The back of a prosthetic hand has to be closed over its controller board, and opened again for repair with a small screwdriver. Heights count from the hand's axis and lengths from its base. The opening runs from 12.8 to 84 mm along the hand and reaches down to 6.8 mm height on both sides, where the palm's shell begins; the knuckles' metal band closes the front. The palm's smooth outline, about 25 mm high and up to 85 mm wide, should continue across. The board's top is at 14.5 mm. Three M2 threaded posts end at 18.5 mm, placed at 16.5, 76 and 77 mm along, and 3.5 mm toward the thumb, 12.3 mm away from it and 29 mm toward it. An 8 mm rubber power key with a 12 mm flange sits at 58 mm along and 15 mm toward the thumb, its flange bearing upward at 22.2 mm. 150 a year, worn without a glove.

This is a curved shell as wide as the hand. At 150 a year I print it in PA12 powder, smooth it and lacquer it to match the rest.

The wall is 1.4 mm and follows the palm's outline. Because the posts already stand up through the board, they carry the cover too. Three bosses, 6.6 mm across, reach down to them at 18.5 mm. Each has a 2.4 mm hole and a 4.5 mm counterbore that leaves a 1 mm floor, so short M2 screws hold the cover and their heads lie about level with the surface or below it. No clips are needed, and it lifts straight off.

Round the key a 13 mm boss comes down to 22.2 mm and gives its flange a flat face to be bonded against. The 8.4 mm hole leaves 0.2 mm round the key, enough for it to move. The rear corners of the outline are rounded to 8 mm, and the front edge stops 0.2 mm short of the metal band.

The part in build123d (millimetres):

```python
"""Back cover."""

import math
from bisect import bisect
from collections import namedtuple
from functools import cache
from itertools import accumulate
from build123d import *

Bore = namedtuple("Bore", "at way d depth kind blind", defaults=("drill", False))
UP = (0, 0, 1)
FINE_PITCH = 0.5
PITCH = {2: 0.4, 2.5: 0.45, 3: 0.5, 4: 0.7, 5.5: FINE_PITCH, 8: 1.25, 9: FINE_PITCH, 10: FINE_PITCH, 12.5: FINE_PITCH}
CLEAR = {2: 2.4, 2.5: 2.9, 3: 3.4, 4: 4.5}  # ISO 273 medium
LEAD_IN = 0.3
BUSH_D = 4.5
BAND_BACK = 84
DECK_TOP = -10.5
PALM = [(0, -25, 25, -25, 24.5, 2, 0), (8, -25.5, 27, -25.5, 24.5, 2.1, -0.5), (19, -28.5, 41.5, -29.2, 24.8, (3, 2.6), -2), (45, -32, 47, -31, 25, (3.4, 2.6, 2.7), -2),
        (68, -33.5, 49.5, -25.5, 24.3, (3.4, 3, 2.5), -2), (84, -34, 51, -19.5, 21.3, (2.75, 4, 2.5), -2), (91, -34, 51, -16.5, 21, (2.75, 4.5, 2.5), -2)]
WALL = 1.4
SEAM = 0.2
CUFF_END = 13
BACK_SPLIT = 7
POST_HIGH = 24
BOARD_THICK = 1
POSTS = [(16.5, 3.5), (76, -12.3), (77, 29)]
STANDOFF = 4
BOARD_Z = DECK_TOP + POST_HIGH
COVER_FLOOR = 1
BUTTON_AT = (58, 15)
BUTTON_D = 8
BUTTON_SEAT = 22.2


def side(y):
    """The sketch plane (x, z) at that y; it faces -y."""
    return Plane.XZ.offset(-y)


def level(z):
    return Plane.XY.offset(z)


def polar(r, degrees, about=(0, 0)):
    return about[0] + r * math.cos(math.radians(degrees)), about[1] + r * math.sin(math.radians(degrees))


def outline(discs, plane=Plane.XY, grow=0):
    """The sketch that a taut band makes anticlockwise round discs (x, y, r); it passes a negative radius on its other side, and a point is a corner."""
    discs = [(d[0], d[1], d[2] + grow if len(d) > 2 else 0) for d in discs]
    normals = [math.degrees(math.atan2(b[1] - a[1], b[0] - a[0]) - math.acos((a[2] - b[2]) / math.dist(a[:2], b[:2]))) for a, b in zip(discs, discs[1:] + discs[:1])]
    edges = []
    for k, (x, y, r) in enumerate(discs):
        came, goes, after = normals[k - 1], normals[k], discs[(k + 1) % len(discs)]
        turn = (goes - came) % 360 if r > 0 else -((came - goes) % 360)
        if r and 1e-6 < abs(turn) < 359.999:
            edges.append(Edge.make_three_point_arc(*(polar(r, came + turn * t, (x, y)) for t in (0, 0.5, 1))))
        edges.append(Edge.make_line(polar(r, goes, (x, y)), polar(after[2], goes, after)))
    return plane * Face(Wire(edges))


def oblong(x0, x1, y0, y1, r=0, plane=Plane.XY):
    """A rectangular sketch with corners of radius r."""
    return outline([(x0 + r, y0 + r, r), (x1 - r, y0 + r, r), (x1 - r, y1 - r, r), (x0 + r, y1 - r, r)], plane)


def disc(d, at=(0, 0), plane=Plane.XY):
    return plane * Pos(*at) * Face(Wire.make_circle(d / 2))


def half_section(points):
    """The sketch of a turned piece about z, from (diameter, z)."""
    return outline([(d / 2, z) for d, z in points], Plane.XZ)


def pilot(bore):
    """Diameter and depth of the drill that goes before a tap or reamer."""
    if bore.kind == "tap":
        return round(bore.d - PITCH[bore.d], 2), bore.depth + 2.5 * PITCH[bore.d] * bore.blind
    return round(bore.d - 0.2, 1), bore.depth + 0.6 * bore.blind


def has_lead_in(bore):
    """Seats of bushes, bearings and spigots have one; pins bring their own."""
    return bore.kind in ("ream", "seat") and bore.d >= BUSH_D


def holes(bores):
    """Cuts these holes in the part that is being built."""
    for bore in bores:
        mouth = Plane(bore.at, z_dir=bore.way)
        extrude(disc(bore.d, plane=mouth), bore.depth, dir=bore.way, mode=Mode.SUBTRACT)
        if has_lead_in(bore):
            revolve(mouth.location * half_section([(0, 0), (bore.d + 2 * LEAD_IN, 0), (bore.d - 0.2, LEAD_IN + 0.1), (0, LEAD_IN + 0.1)]), Axis(bore.at, bore.way), mode=Mode.SUBTRACT)
        if bore.blind and bore.kind in ("tap", "ream"):
            extrude(disc(pilot(bore)[0], plane=mouth), pilot(bore)[1], dir=bore.way, mode=Mode.SUBTRACT)


def ring(x, y0, y1, z0, z1, n, mid):
    """The outline across X at x: y0 to y1 wide at height mid, z0 to z1 high. n, above toward y1, below, and above toward y0: 2 an ellipse, 3 full, 6 nearly square."""
    y, half, edges = (y0 + y1) / 2, (y1 - y0) / 2, []
    for high, powers in ((z1 - mid, n[::2]), (z0 - mid, (n[1], n[1]))):
        turns = [(k * math.pi / 400, 2 / powers[k > 200]) for k in range(401)]
        rise = [abs(math.sin(t)) ** e if 0 < k < 400 else 0 for k, (t, e) in enumerate(turns)]
        fine = [Vector(x, y + half * math.copysign(abs(math.cos(t)) ** e, math.cos(t)), mid + high * r) for (t, e), r in zip(turns, rise)]
        run = [0, *accumulate((b - a).length for a, b in zip(fine, fine[1:]))]
        spots = [(bisect(run, s := run[-1] * k / 12) - 1, s) for k in range(1, 12)]
        points = [fine[0], *(fine[i] + (fine[i + 1] - fine[i]) * ((s - run[i]) / (run[i + 1] - run[i])) for i, s in spots), fine[-1]]
        ways = [Vector(0, 0, way * high).normalized() * (run[-1] / 12) for way in (1, -1)]
        edges.append(Edge.make_spline(points, ways, parameters=list(range(13)), scale=False))
    return Wire(edges)


def rounded(row, depth, how):
    """Rows that close an end over depth: a "dome", or "flat" with an edge of that radius."""
    x, y0, y1, z0, z1, n, mid = row
    y, out = (y0 + y1) / 2, []
    for f in (0.12, 0.2, 0.3, 0.4, 0.5, 0.6, 0.7, 0.8, 0.87, 0.93, 0.97, 0.99, 1):
        k, edge = (f, 0) if how == "dome" else (1, abs(depth) * (1 - f))
        out.append((x + depth * (1 - math.sqrt(1 - f * f)), y + (y0 - y) * k + edge, y + (y1 - y) * k - edge, mid + (z0 - mid) * k + edge, mid + (z1 - mid) * k - edge, n, mid))
    return out


def even(rows):
    """Rows at even steps, on curves that pass through the given ones and never overshoot them: a loft through uneven sections bulges."""
    flat = [(*r[:5], *(3 * (r[5] if isinstance(r[5], tuple) else (r[5],)))[:3], r[6]) for r in rows]
    steps = [math.hypot(b[0] - a[0], max(abs(v - u) for u, v in zip(a[1:5], b[1:5]))) for a, b in zip(flat, flat[1:])]
    rates = [[(v - u) / h for u, v in zip(a, b)] for a, b, h in zip(flat, flat[1:], steps)]
    slopes = [rates[0], *([2 * p * q / (p + q) if p * q > 0 else 0 for p, q in zip(a, b)] for a, b in zip(rates, rates[1:])), rates[-1]]
    out, count = [], min(max(round(sum(steps) / 15), 20), 40)
    for i in range(count):
        s, k = i * sum(steps) / (count - 1), 0
        while k < len(steps) - 1 and s > steps[k]:
            s, k = s - steps[k], k + 1
        t, h = s / steps[k], steps[k]
        r = [(1 + 2 * t) * (1 - t) ** 2 * a + t * (1 - t) ** 2 * h * p + t * t * (3 - 2 * t) * b + t * t * (t - 1) * h * q for a, b, p, q in zip(flat[k], flat[k + 1], slopes[k], slopes[k + 1])]
        out.append((*r[:5], r[5:8], r[8]))
    return out


def skin(rows, wall=0.0, start=None, end=None):
    """The sketches to loft for a smooth body along X through rows (x, y0, y1, z0, z1, n, mid).
    start, end: (depth, "dome" or "flat") closes that end. With wall: the room inside, which runs 1 past an open end."""
    if wall:
        slope = lambda k, i: (rows[min(k + 1, len(rows) - 1)][i] - rows[max(k - 1, 0)][i]) / (rows[min(k + 1, len(rows) - 1)][0] - rows[max(k - 1, 0)][0])
        rows = [(r[0], *(r[i] + wall * math.hypot(1, slope(k, i)) * (1 if i % 2 else -1) for i in range(1, 5)), *r[5:]) for k, r in enumerate(rows)]
    for way, how in ((1, start), (-1, end)):
        first, rest = (rows[0], rows[1:]) if way > 0 else (rows[-1], rows[-2::-1])
        first = (first[0] + way * (wall if how else -bool(wall)), *first[1:])
        rows = ((rounded(first, way * max(how[0] - wall, 1), how[1]) if how else [first]) + rest)[::way]
    return [Face(ring(*row)) for row in even(rows)]


STANDOFF_TOP = BOARD_Z + BOARD_THICK + STANDOFF


@cache
def palm(wall=0.0):
    with BuildPart() as body:
        loft(skin(PALM, wall))
    return body.part


def back_window(grow=0.0):
    return oblong(CUFF_END - grow, 120, BACK_SPLIT - grow, 60, 8 + grow, side(0))


outside, inside = palm(), palm(WALL)
with BuildPart() as room:
    add(inside)
    for at in POSTS:
        extrude(disc(6.6, at, level(STANDOFF_TOP)), 10, mode=Mode.SUBTRACT)
    extrude(disc(BUTTON_D + 5, BUTTON_AT, level(BUTTON_SEAT)), 10, mode=Mode.SUBTRACT)
with BuildPart() as cover:
    add(outside)
    add(room.part, mode=Mode.SUBTRACT)
    extrude(back_window(), 70, both=True, mode=Mode.INTERSECT)
    extrude(oblong(BAND_BACK - SEAM, 130, -50, 50, 0, side(0)), 70, both=True, mode=Mode.SUBTRACT)
    holes([Bore((*at, STANDOFF_TOP + rise), UP, d, 10) for at in POSTS for rise, d in ((0, CLEAR[2]), (COVER_FLOOR, 4.5))] + [Bore((*BUTTON_AT, BUTTON_SEAT), UP, BUTTON_D + 0.4, 10)])

result = cover.part
```
